In a palm-sized gearbox, this gear takes the drive from a motor round a right angle. It spins on a fixed 2 mm steel pin, on a boss and pad that are the datum for heights. The motor's nylon pinion has 9 teeth of module 0.5, shifted outward by 0.4 module, 5.8 mm over its tips and 3.4 at its roots; its axis crosses the pin's at a height of 4.6 mm, and it spans 6.0 to 10.5 mm from the pin. The next gear, also nylon, has 32 teeth of module 0.5, shifted inward by 0.3 module and 17.05 mm over its tips, on a parallel axis 11 mm away, at heights from 3.8 to 5.8. Another gear on the same pin starts at 8.0. Below 3.6 mm, a sleeve limits the radius to 8.9. The motor stalls at 2.4 N mm and runs at up to 12,400 rpm. Both ratios should be about 3 to 1. Greased; 4,000 a year.

Both mates are nylon, so this gear is acetal, which wears better against nylon than nylon does. Moulding makes face teeth and pinion in one piece.

The crown has 29 teeth, for 29/9 = 3.2 to 1. They are only 1 mm wide, from 7.25 to 8.25 mm radius, because a face tooth's right shape changes with radius. Each is lofted between the sections that roll with the pinion at those two radii, and its tip falls 0.1 mm outward to keep a land. The 8.4 mm disc radius clears the sleeve.

Above it stands a 12-tooth pinion, 32/12 = 2.7 to 1 with the next gear. Twelve standard teeth would be undercut, so they are shifted outward by 0.3 module. At motor stall the pinion carries 2.4 x 3.2/3 = 2.6 N, which is light for acetal.

The bore is 2.2 mm for free running. A 4 mm spacer on top ends 0.2 mm below the gear above and keeps it in place.

The part in CadQuery (millimetres):

```python
"""Crown gear. z counts from the outer face of the gearbox: the top of boss and pad is at 4.8, the motor's axis at CASE_MID."""

from math import acos, cos, pi, radians, sin, tan
import cadquery as cq

LEAD_IN = 0.3
CASE_T = 18.8
CASE_MID = CASE_T / 2
RUN = 0.2  # running play of moulded bores
MODULE, PRESSURE_ANGLE, SHIFT, BACKLASH = 0.5, 20, 0.3, 0.08
PINION_ADDENDUM, WHEEL_ADDENDUM, TIP_PLAY = 1, 1.35, 0.2  # in modules: long teeth stay in mesh when all the bearings' play is taken up
MOTOR_TEETH = 9
CROWN_TEETH = 29
PINION_TEETH = 12
PIN_D = 2
CROWN_Z = (4.85, 6.35, 7.55, 11.1, 12.6)  # disc, tooth roots, tooth tips, pinion's end, spacer's end
CROWN_INNER_R, CROWN_OUTER_R, CROWN_DISC_R, GEAR_HUB_D = 7.25, 8.25, 8.4, 4
CROWN_TIP_FALL = 0.1
MOTOR_PINION_SHIFT = 0.4


def involute(angle):
    return tan(angle) - angle


def half_tooth(teeth, shift, radius):
    """Half the angle that an involute tooth takes up at a radius."""
    pressure = radians(PRESSURE_ANGLE)
    base = MODULE * teeth / 2 * cos(pressure)
    thickness = MODULE * (pi / 2 + 2 * shift * tan(pressure)) - BACKLASH / 2
    return thickness / (MODULE * teeth) + involute(pressure) - involute(acos(min(base / radius, 1)))


def gear_section(teeth, shift):
    """An involute gear. A pinion (positive shift) has a tooth on the y axis and a wheel a gap, so that they mesh along it."""
    own, mate = (PINION_ADDENDUM, WHEEL_ADDENDUM) if shift > 0 else (WHEEL_ADDENDUM, PINION_ADDENDUM)
    tip = MODULE * (teeth + 2 * (shift + own)) / 2
    root = MODULE * (teeth + 2 * (shift - mate - TIP_PLAY)) / 2
    foot = max(MODULE * teeth / 2 * cos(radians(PRESSURE_ANGLE)), root + 0.05)

    def at(radius, side, tooth):
        angle = pi / 2 + 2 * pi / teeth * (tooth + (shift < 0) / 2) + side * half_tooth(teeth, shift, max(radius, foot))
        return radius * cos(angle), radius * sin(angle)

    section = cq.Workplane("XY").moveTo(*at(foot, -1, 0))
    for k in range(teeth):
        section = (
            section.threePointArc(at((foot + tip) / 2, -1, k), at(tip, -1, k))
            .lineTo(*at(tip, 1, k))
            .threePointArc(at((foot + tip) / 2, 1, k), at(foot, 1, k))
            .lineTo(*at(root, 1, k))
            .lineTo(*at(root, -1, k + 1))
        )
        if k < teeth - 1:
            section = section.lineTo(*at(foot, -1, k + 1))
    return section.close()


def crown_tooth(radius, fall=0):
    """Section of a crown tooth at a radius: the rack tooth that rolls with the motor pinion there."""
    rolling = radius * MOTOR_TEETH / CROWN_TEETH
    flank = tan(acos(MODULE * MOTOR_TEETH / 2 * cos(radians(PRESSURE_ANGLE)) / rolling))
    half = pi * radius / CROWN_TEETH - rolling * half_tooth(MOTOR_TEETH, MOTOR_PINION_SHIFT, rolling) - BACKLASH / 2
    root, tip = [(half + (CASE_MID - rolling - z) * flank, z) for z in (CROWN_Z[1], CROWN_Z[2] - fall)]
    return (
        cq.Workplane("YZ", origin=(radius, 0, 0))
        .polyline([root, tip, (-tip[0], tip[1]), (-root[0], root[1])])
        .close()
        .val()
    )


disc, roots, _, pinion_end, end = CROWN_Z
sections = [crown_tooth(CROWN_INNER_R), crown_tooth(CROWN_OUTER_R, CROWN_TIP_FALL)]
tooth = cq.Solid.makeLoft(sections)
teeth = cq.Workplane("XY").polarArray(0, 90, 360, CROWN_TEETH).eachpoint(lambda loc: tooth.moved(loc))
pinion = gear_section(PINION_TEETH, SHIFT).extrude(pinion_end - roots).translate((0, 0, roots))
hub = cq.Workplane("XY", origin=(0, 0, disc)).circle(GEAR_HUB_D / 2).extrude(end - disc)

gear = (
    cq.Workplane("XY", origin=(0, 0, disc))
    .circle(CROWN_DISC_R)
    .extrude(roots - disc)
    .union(teeth)
    .union(pinion)
    .union(hub)
)
gear = gear.faces("<Z").workplane(origin=(0, 0, disc)).hole(PIN_D + RUN)
gear = gear.faces("<Z").edges(cq.selectors.RadiusNthSelector(0)).chamfer(LEAD_IN)

result = gear
```
